- Connects a microplate gripper's head to its lift. It travels 22 mm down and 18 mm up from the position given here.
- Origin: centre of the ball-rail block's face; x away from the rail, y toward the centrifuge, z up, in mm.
- Rail block: M3 threads at y ±7.5, z ±5, 3 deep.
- Lift nut: M10 x 1, 6 long, on a vertical axis at x 22, y 5.5.
- Head frame: underside at z 36.5, M3 screws coming down at (5, -6) and (5, 22).
- The lift motor and the shelf over it stand still, from x 4.5 outward, their top at z -12.5. From y 24 the shelf also reaches in under the rail block's face.
- At the bottom of its travel the arm must come to rest on that shelf.
- It lifts 15 N, and its drive can push with 120 N. Staff teach positions by hand and may knock the head.
- 200 a year, used indoors.

Below the head, the arm has to run down between the rail block and the motor, which are 4.5 mm apart. Its leg is 3.5 mm thick and keeps 1 mm clear of the motor. Countersunk screws hold it to the block, because raised heads would hit the motor. Only 1.6 mm of metal lies under them, so the arm is 7075-T6: its yield is nearly twice that of 6061, which helps the leg survive a knock.

The leg is 24 mm wide and ends at y 12, clear of the shelf's inner part. From z 9.5 up, the arm widens to 40 mm and thickens to 10 mm, which gives the head's upright M3 screws 3.5 mm of metal on each side.

A 16 x 6 mm bracket reaches out to the nut and leaves 3 mm round its thread. Its underside is also at z 9.5, so it lands on the shelf after exactly 22 mm.

All of it is milled from one block, which keeps the nut parallel to the rail.

The part in build123d (millimetres):

```python
"""Lift arm, in the whole machine's coordinates: the brief's origin lies at (-13, -233, 50.55) here, and the axes point the same way."""

from collections import namedtuple
from math import cos, radians, sin
from build123d import *

UP, DOWN, RIGHT, LEFT, BACK, FRONT = (0, 0, 1), (0, 0, -1), (1, 0, 0), (-1, 0, 0), (0, 1, 0), (0, -1, 0)
CUT, SIDES = Mode.SUBTRACT, (1, -1)
HALF = 164
DEPTH = 457
PLINTH = 42
PLATE = 8
ROOF = 236
SKIN = 1.5
FLOOR = PLINTH + PLATE
WINDOW_X = 83
PILLAR = 12
PILLAR_AT = [(151, 90), (151, 376)]
COVER_SCREW_Z = 144
DECK_PILLAR_AT = [(HALF - 2 * SKIN - PILLAR / 2, 217)]
POST_AT = [(140, 76), (140, 350)]
PANEL_T = 3
PANEL_Y = DEPTH - SKIN - PANEL_T
BOND_AT = (0, PANEL_Y, 172)
AXIS_Y = 168
GUARD_R = 153
GUARD_T = 4
DECK = 174
DECK_TOP = DECK + PLATE
NEST_Z = 88.2
SWING_R = 70
DROP = 30
HANGER_X = 74
PIVOT_Z = NEST_Z + DROP
PIN_WASHER = 2
ARM_X = 86
ARM_T = 18
ROTOR_H = 30
ROTOR_TOP = PIVOT_Z + ROTOR_H / 2
MOTOR_Z = 166
CUP_T = 6
BUFFER = 15
BUFFER_R = 62
CUP_TOP = DECK_TOP + BUFFER + CUP_T
INDEX_AT = (HANGER_X + 3, AXIS_Y - SWING_R)
INDEX_L = 57
DOOR_LIFT = 73
BOLT_X = -89
BOLT_Z = 163
OPENING = WINDOW_X + 1
GUIDE_Z = (FLOOR, 232)
GUIDE_FLANGE = 2.5
FRAME_Y, FRAME_X = (16, 22), 106.5
JAMB_ANGLE = 50
JAMB_AT = [(116, 29), (122, 48)]
RAM_X = 95
RAM_Z = (97, 131)
RAM_FOOT = 20
LINK_X = 88
LINK_L = 12
LINK_Z = sum(RAM_Z) / 2
JAMB_MID = (FLOOR + DECK) / 2
LIP = 5
SIDE_SCREW_Z = 9
NOSE = -257
NOSE_X = 89
PAD_Z = 7
STAGE_Y = -100
STAGE_X = (42, 52)
BRACKET_Y = (-73, -50)
STAGE_MID = sum(STAGE_X) / 2
BRACKET_MID = sum(BRACKET_Y) / 2
STAGE_PITCH = 7.5
Rail = namedtuple("Rail", "w h pitch screw sink top gap block_w block_l along across deep")
MINI_12, MINI_9, MINI_7 = Rail(12, 8, 25, 3, 4.5, 13, 3, 27, 34.7, 15, 20, 3.5), Rail(9, 6.5, 20, 3, 3.5, 10, 2, 20, 28.9, 10, 15, 3), Rail(7, 4.8, 15, 2, 2.3, 8, 1.5, 17, 22.5, 8, 12, 2.5)
TRANSFER = INDEX_AT[1] - STAGE_Y  # from the stage to the bucket
REACH = TRANSFER + 2
LIFT = (-22, 18)
Y_RAIL_X, Y_RAIL_Y, Y_RAIL_L, Y_BLOCK = -18, -80, 240, -180
Y_SCREW_X, Y_SCREW_Z, Y_NUT = -52, 23.5, (-176, -168)
Y_MOUNT = (Y_NUT[1] + REACH, Y_NUT[1] + REACH + 8)
Y_BEARING = (Y_NUT[0] - 10, Y_NUT[0] - 2)
FOOT, WEB, SHELF, Z_SCREW = (LIP + MINI_12.top, 22), (-209, -203), (34, 38), (9, -227.5)
COLUMN_X = (-27, -23)
Z_RAIL_Y = -233
Z_RAIL_L = 69
Z_STOP = 83
Z_BLOCK, ARM_Z, LEG_X = Z_STOP - LIFT[1] - MINI_9.block_l / 2, SHELF[1] - LIFT[0], COLUMN_X[1] + MINI_9.top
GRIP_Y, GRIP_Z, GRIP_RAIL_X, GRIP_RAIL_Y, GRIP_RAIL_L, MOUNT_X = -175, 99, 40, -195, 38, (14, 19)
Y_HOME, Z_HOME, GRIP_HOME = (-24, -250, 10), (Z_SCREW[0], -235), (57, -208)  # they sense the column's foot, the Z screw's tip and the right block's end
GRIP_BLOCK = GRIP_RAIL_X + (GRIP_RAIL_L - MINI_7.block_l) / 2
HEAD_TOP = 112
WING_Z = 87
HEAD_FLOOR = 91
Board = namedtuple("Board", "at l w holes")
CONTROLLER = Board((-62, 292, DECK_TOP + 6), 110, 76, [(x, y) for x in (-50, 50) for y in (-33, 33)])
LOADER_BOARD = Board((56, 394, LIP + 6), 80, 120, [(x, y) for x in (-35, 35) for y in (-55, 36)])
JUNCTION = Board((32, -169, FOOT[1] + 3), 64, 34, [(-27, 12), (27, 12)])
BOARD_T = 1.6
SUPPLY_AT, AMP_AT, VALVES_AT, EARTH_AT = (76, 374, FLOOR), (-72, 374, FLOOR), (62, 300, DECK_TOP), (0, 345, FLOOR)
SUPPLY_HOLES = [(-29, 0, 0), (26, 0, 0)]


def both(points):
    return [(s * p[0], *p[1:]) for s in SIDES for p in points]


def at_z(points, z):
    return [(x, y, z) for x, y in points]


def grid(centre, u, v):
    return [tuple(Vector(centre) + Vector(u) * a / 2 + Vector(v) * b / 2) for a in SIDES for b in SIDES]


def ring(r, z):
    return [(r * cos(radians(a)), AXIS_Y + r * sin(radians(a)), z) for a in range(45, 360, 90)]


def at_jamb(r, along=0):
    """A point on the radius where the guard meets the right door post, or so far along the tangent."""
    a = radians(JAMB_ANGLE)
    return r * sin(a) + along * cos(a), AXIS_Y - r * cos(a) + along * sin(a)


def rail_holes(rail, length):
    n = int((length - 8) // rail.pitch)
    return [(k - n / 2) * rail.pitch for k in range(n + 1)]


def board_holes(board, z):
    return [(board.at[0] + x, board.at[1] + y, board.at[2] + z) for x, y in board.holes]


Fix = namedtuple("Fix", "kind d length way seats")
CAP, FLAT, BUTTON = "ISO4762", "ISO10642", "ISO7380"
SENSOR_PITCH = 7.5
GUARD_SEATS = both([(*at_jamb(GUARD_R - GUARD_T - 0.1), JAMB_MID + s * 42) for s in SIDES])
INWARD = both([(-sin(radians(JAMB_ANGLE)), cos(radians(JAMB_ANGLE)), 0)])
FIX = {
    "post": Fix(FLAT, 6, 16, DOWN, at_z(both(POST_AT), 0)),
    "skirt right": Fix(BUTTON, 3, 8, RIGHT, [(HALF, y, SIDE_SCREW_Z) for y in (117, 217, 317)]),
    "skirt left": Fix(BUTTON, 3, 8, LEFT, [(-HALF, y, SIDE_SCREW_Z) for y in (117, 217, 317)]),
    "skirt rear": Fix(BUTTON, 3, 8, BACK, both([(8, DEPTH, SIDE_SCREW_Z)])),
    "nose": Fix(FLAT, 3, 8, FRONT, both([(53, NOSE, SIDE_SCREW_Z)])),
    "nose right": Fix(FLAT, 3, 8, RIGHT, [(NOSE_X, -8, SIDE_SCREW_Z)]),
    "nose left": Fix(FLAT, 3, 8, LEFT, [(-NOSE_X, -8, SIDE_SCREW_Z)]),
    "bracket": Fix(CAP, 3, 10, UP, both([(97, BRACKET_MID, PAD_Z + 4)])),
    "stage": Fix(FLAT, 3, 12, UP, both([(STAGE_MID, BRACKET_MID - k * STAGE_PITCH, NEST_Z) for k in (0, 1)])),
    "y rail": Fix(CAP, 3, 8, UP, [(Y_RAIL_X, Y_RAIL_Y + k, LIP + MINI_12.h - MINI_12.sink) for k in rail_holes(MINI_12, Y_RAIL_L)]),
    "y block": Fix(CAP, 3, 6, UP, grid((Y_RAIL_X, Y_BLOCK, FOOT[0] + 3), (MINI_12.across, 0, 0), (0, MINI_12.along, 0))),
    "y mount": Fix(FLAT, 3, 10, DOWN, [(Y_SCREW_X + s * 7, sum(Y_MOUNT) / 2, 0) for s in SIDES]),
    "y bearing": Fix(FLAT, 3, 12, DOWN, [(Y_SCREW_X + s * 4.5, sum(Y_BEARING) / 2, 0) for s in SIDES]),
    "y motor": Fix(FLAT, 3, 12, FRONT, grid((Y_SCREW_X, Y_MOUNT[0], Y_SCREW_Z), (26, 0, 0), (0, 0, 26))),
    "y home": Fix(CAP, 2, 10, FRONT, [(Y_HOME[0] + s * SENSOR_PITCH / 2, *Y_HOME[1:]) for s in SIDES]),
    "z motor": Fix(FLAT, 3, 8, UP, grid((*Z_SCREW, SHELF[1]), (26, 0, 0), (0, 26, 0))),
    "column": Fix(FLAT, 3, 10, LEFT, [(COLUMN_X[0], sum(WEB) / 2, z) for z in (22, 34)]),
    "z rail": Fix(CAP, 3, 6, RIGHT, [(COLUMN_X[1] + MINI_9.h - MINI_9.sink, Z_RAIL_Y, Z_STOP - Z_RAIL_L / 2 + k) for k in rail_holes(MINI_9, Z_RAIL_L)]),
    "z block": Fix(FLAT, 3, 6, RIGHT, grid((LEG_X + 3.5, Z_RAIL_Y, Z_BLOCK), (0, MINI_9.across, 0), (0, 0, MINI_9.along))),
    "head": Fix(FLAT, 3, 10, UP, [(LEG_X + 5, y, HEAD_FLOOR) for y in (-239, -211)]),
    "grip rail": Fix(CAP, 2, 6, UP, both([(GRIP_RAIL_X + k, GRIP_RAIL_Y, HEAD_FLOOR + MINI_7.h - MINI_7.sink) for k in rail_holes(MINI_7, GRIP_RAIL_L)[::2]])),
    "finger": Fix(CAP, 2, 6, UP, both(grid((GRIP_BLOCK, GRIP_RAIL_Y, GRIP_Z + 4), (MINI_7.along, 0, 0), (0, MINI_7.across, 0)))),
    "grip motor right": Fix(CAP, 2, 8, RIGHT, [(MOUNT_X[1], GRIP_Y + s * 8, GRIP_Z + 8) for s in SIDES]),
    "grip motor left": Fix(CAP, 2, 8, LEFT, [(-MOUNT_X[1], GRIP_Y + s * 8, GRIP_Z + 8) for s in SIDES]),
    "grip mount": Fix(CAP, 2, 8, DOWN, both([(MOUNT_X[0] + 2.8, GRIP_Y + s * 8.5, WING_Z) for s in SIDES])),
    "z home": Fix(CAP, 2, 8, UP, [(Z_HOME[0] + s * SENSOR_PITCH / 2, Z_HOME[1], HEAD_FLOOR + 5) for s in SIDES]),
    "grip home": Fix(CAP, 2, 8, UP, [(GRIP_HOME[0] + s * SENSOR_PITCH / 2, GRIP_HOME[1], HEAD_FLOOR + 5) for s in SIDES]),
    "plate sensor": Fix(CAP, 2, 8, DOWN, [(s * SENSOR_PITCH / 2, -156, WING_Z - 3) for s in SIDES]),
    "head cover": Fix(FLAT, 3, 8, UP, both([(12, -195, HEAD_TOP)])),
    "junction": Fix(CAP, 3, 8, UP, board_holes(JUNCTION, BOARD_T)),
    "loader board": Fix(CAP, 3, 12, UP, board_holes(LOADER_BOARD, BOARD_T)),
    "mount": Fix(FLAT, 6, 30, UP, at_z(both(POST_AT), FLOOR)),
    "pillar": Fix(FLAT, 6, 20, DOWN, at_z(both(PILLAR_AT + DECK_PILLAR_AT + JAMB_AT), PLINTH)),
    "deck": Fix(CAP, 6, 20, UP, at_z(both(DECK_PILLAR_AT + JAMB_AT), DECK_TOP)),
    "guard right": Fix(BUTTON, 6, 16, INWARD[0], GUARD_SEATS[:2]),
    "guard left": Fix(BUTTON, 6, 16, INWARD[1], GUARD_SEATS[2:]),
    "top": Fix(BUTTON, 6, 20, UP, at_z(both(PILLAR_AT), ROOF + PLATE)),
    "motor": Fix(CAP, 5, 12, DOWN, ring(32.5, MOTOR_Z - CUP_T)),  # IEC face flange FT65
    "cup": Fix(CAP, 4, 10, UP, ring(BUFFER_R, CUP_TOP)),
    "imbalance": Fix(CAP, 2, 10, UP, [(s * SENSOR_PITCH / 2, AXIS_Y + 58, CUP_TOP + 5) for s in SIDES]),
    "rotor": Fix(CAP, 5, 40, DOWN, [(0, AXIS_Y, ROTOR_TOP - ROTOR_H - PIN_WASHER)]),
    "pivot right": Fix(BUTTON, 5, 12, RIGHT, [(ARM_X + ARM_T + PIN_WASHER, AXIS_Y + s * SWING_R, PIVOT_Z) for s in SIDES]),
    "pivot left": Fix(BUTTON, 5, 12, LEFT, [(-ARM_X - ARM_T - PIN_WASHER, AXIS_Y + s * SWING_R, PIVOT_Z) for s in SIDES]),
    "index": Fix(CAP, 3, 60, UP, grid((*INDEX_AT, DECK_TOP + INDEX_L - 4), (20, 0, 0), (0, 20, 0))[::3]),
    "frame": Fix(FLAT, 4, 16, FRONT, both([(x, FRAME_Y[0], DECK + PLATE / 2) for x in (22, 66)])),
    "frame foot": Fix(FLAT, 3, 16, DOWN, both([((OPENING + FRAME_X) / 2, sum(FRAME_Y) / 2, PLINTH)])),
    "guide": Fix(FLAT, 3, 8, FRONT, both([(102.6, FRAME_Y[0] - GUIDE_FLANGE, sum(GUIDE_Z) / 2 + k * 52) for k in (-1.5, -0.5, 0.5, 1.5)])),
    "ram": Fix(CAP, 3, 25, BACK, [(RAM_X + s * 5, FRAME_Y[1] + RAM_FOOT, z) for s in SIDES for z in (RAM_Z[0] - 6, RAM_Z[1] + DOOR_LIFT + 6)]),
    "link": Fix(CAP, 3, 16, FRONT, [(LINK_X, FRAME_Y[1] + 1 - LINK_L, LINK_Z)]),
    "bolt": Fix(CAP, 3, 30, BACK, [(BOLT_X + s * 6, FRAME_Y[1] + 25, BOLT_Z + 8) for s in SIDES]),
    "panel": Fix(CAP, 4, 10, UP, both([(55, PANEL_Y - 14, FLOOR + PANEL_T)])),
    "panel earth": Fix(BUTTON, 4, 10, BACK, [(BOND_AT[0], PANEL_Y + PANEL_T, BOND_AT[2])]),
    "supply": Fix(FLAT, 3, 12, DOWN, [(SUPPLY_AT[0] + x, SUPPLY_AT[1], PLINTH) for x, *_ in SUPPLY_HOLES]),
    "amplifier": Fix(CAP, 4, 10, UP, grid((*AMP_AT[:2], FLOOR + 3), (100, 0, 0), (0, 76, 0))),
    "valves": Fix(CAP, 3, 25, UP, [(VALVES_AT[0] + s * 30, VALVES_AT[1], DECK_TOP + 18) for s in SIDES]),
    "controller": Fix(CAP, 3, 12, UP, board_holes(CONTROLLER, BOARD_T)),
    "earth": Fix(CAP, 4, 8, UP, [(*EARTH_AT[:2], FLOOR + 0.8)]),
    "cover right": Fix(BUTTON, 4, 10, RIGHT, [(HALF + 0.8, DECK_PILLAR_AT[0][1], COVER_SCREW_Z)]),
    "cover left": Fix(BUTTON, 4, 10, LEFT, [(-HALF - 0.8, DECK_PILLAR_AT[0][1], COVER_SCREW_Z)]),
    "cover rear": Fix(BUTTON, 4, 10, BACK, both([(62, DEPTH + 0.8, COVER_SCREW_Z)])),
}
CLEARANCE = {2: 2.4, 3: 3.4, 4: 4.5, 5: 5.5, 6: 6.6}


def outline(points):
    """A face through (u, v) or (u, v, corner radius)."""
    face = Face(Wire.make_polygon([p[:2] for p in points]))
    for p in points:
        if len(p) > 2:
            face = face.fillet_2d(p[2], [min(face.vertices(), key=lambda v: (Vector(v) - Vector(p[:2])).length)])
    return face


def prism(points, span, along="z", mode=Mode.ADD):
    """An outline in (x, y), (y, z) or (x, z), extruded over a span of the third axis."""
    plane, way = {"z": (Plane.XY, UP), "x": (Plane.YZ, RIGHT), "y": (Plane.XZ, BACK)}[along]
    face = outline(points) if isinstance(points, list) else points
    extrude(Pos(Vector(way) * min(span)) * (plane * face), abs(span[1] - span[0]), dir=way, mode=mode)


def box(u, v, span, r=0, along="z", mode=Mode.ADD):
    prism([(a, b, r) if r else (a, b) for a, b in ((u[0], v[0]), (u[1], v[0]), (u[1], v[1]), (u[0], v[1]))], span, along, mode)


def about(middle, size):
    return middle - size / 2, middle + size / 2


def rods(points, way, d, length, mode=Mode.ADD):
    with Locations(*[Plane(p, z_dir=way) for p in points]):
        Cylinder(d / 2, length, align=(Align.CENTER, Align.CENTER, Align.MIN), mode=mode)


def holes(points, way, d, depth):
    rods(points, way, d, depth, CUT)


def countersinks(seats, way, d):
    with Locations(*[Plane(p, z_dir=way) for p in seats]):
        Cone(1.12 * d, d / 2, 0.62 * d, align=(Align.CENTER, Align.CENTER, Align.MIN), mode=CUT)


def cleared(*names, extra=0):
    """Clearance holes, countersunk for flat heads."""
    for f in map(FIX.get, names):
        holes(f.seats, -Vector(f.way), CLEARANCE[f.d] + extra, f.length)
        if f.kind == FLAT:
            countersinks(f.seats, -Vector(f.way), f.d)


def tapped(*names, beyond=2.5):
    for f in map(FIX.get, names):
        holes(f.seats, -Vector(f.way), f.d, f.length + beyond)


y = Z_RAIL_Y - 12, -205
with BuildPart() as p:
    prism([(y[0], Z_BLOCK - 10), (Z_RAIL_Y + 12, Z_BLOCK - 10), (Z_RAIL_Y + 12, ARM_Z, 6.5), (y[1], ARM_Z), (y[1], WING_Z), (y[0], WING_Z)], (LEG_X, LEG_X + 3.5), "x")
    box((LEG_X, LEG_X + 10), y, (ARM_Z, WING_Z))
    box((LEG_X, Z_SCREW[0] + 8), about(Z_SCREW[1], 16), (ARM_Z, ARM_Z + 6))
    holes([(*Z_SCREW, ARM_Z)], UP, 10, 8)  # M10 x 1 for the nut
    cleared("z block")
    tapped("head")

result = p.part
```
